The table unit of a rehabilitation glove has five keys under a sealed film. This part carries each press from film to switch.

Plan from the case's centre, heights from the table, in mm:

- Keys (x, y): (0, 8), hole 16 across; (±7.5, -8) and (±22.5, -8), holes 13 across.
- Lid: underside 54, top 55.75 under the film. The film's raised keys have their undersides at 56.35 and go flat after 0.6 of travel.
- Board top 44.2. A switch under each key, top at 49.2, works with 1.6 N.
- The part is trapped between lid and board, with no fixing of its own.
- A sensor reaches 51.2 within x = -31 to -19, y = -3 to 15.
- Room: x = ±36, y = -20 to 21.
- Keys must not rattle or stay pressed.
- 20,000 a year.

Five loose plungers would have to be placed one by one, so all stand on one silicone mat, 62 x 33 x 1 mm, which lies against the lid's underside. Four legs, 3.4 mm across at the foot, stand on the board and hold the mat up. They miss both the switches and the sensor.

Travel is the tight point. The film gives 0.6 mm. Each plunger ends 0.05 mm under the film and 0.2 mm over its switch. That leaves 0.35 mm for the switch and the rubber's own squeeze, while no switch is pressed at rest. Silicone of 80 Shore A keeps that squeeze small.

In each hole a disc 0.6 mm smaller than the hole centres the key. A 5 mm nose with a rounded top meets the film. The mat, discs and plungers are pressed as one piece in a mould that parts at the mat, with 1.5 to 2° of draft.

The part in build123d (millimetres):

```python
"""Keypad. Silicone plungers, 80 Shore A, on one mat, whose legs stand on the board. A key switches after 0.58 mm, just before its pillow is flat:
with 2.3 to 3.3 N, of which the switch takes 1.6, and 6 MPa at most in the film."""

import math
from build123d import *

DRAFT = 0.6
UNIT_H = 56
LID_T = 2
CEILING_Z = UNIT_H - LID_T
BOARD_Z = 42.6
BOARD_T = 1.6
BOARD_TOP = BOARD_Z + BOARD_T
KEYS = [(0, 8, 16), *[(15 * k - 22.5, -8, 13) for k in range(4)]]  # x, y, diameter; start and stop in the middle
KEY_MAT, KEY_MAT_T, SWITCH_H = (62, 33, 1), 1, 5  # mat: width, depth, y of its middle
PLAY_OVER, PLAY_UNDER = 0.05, 0.2  # of each plunger
KEY_LEGS = [(-10, 13), (10, 13), (-15, -8), (15, -8)]
OVERLAY_T = 0.25
PILLOW_H = 0.6


def post(x, y, root, end, d, draft=DRAFT):
    """A boss or a core pin from height root to end, where it is d across."""
    wide = d + 2 * abs(end - root) * math.tan(math.radians(draft))
    return Solid.make_cone(wide / 2, d / 2, abs(end - root), Plane((x, y, root), z_dir=(0, 0, end - root)))


under = CEILING_Z - KEY_MAT_T
with BuildPart() as keypad:
    with BuildSketch(Plane.XY.offset(under)):
        with Locations((0, KEY_MAT[2])):
            RectangleRounded(*KEY_MAT[:2], 3)
    extrude(amount=KEY_MAT_T)
    add([post(x, y, CEILING_Z, CEILING_Z + 1, d - 0.6, 1.5) for x, y, d in KEYS])
    add([post(x, y, CEILING_Z, UNIT_H - OVERLAY_T + PILLOW_H - PLAY_OVER, 5, 2) for x, y, _ in KEYS])
    fillet(keypad.edges().group_by(Axis.Z)[-1], 0.8)
    add([post(x, y, under, BOARD_TOP + SWITCH_H + PLAY_UNDER, 5, 2) for x, y, _ in KEYS])
    add([post(x, y, under, BOARD_TOP, 3.4, 2) for x, y in KEY_LEGS])

result = keypad.part
```
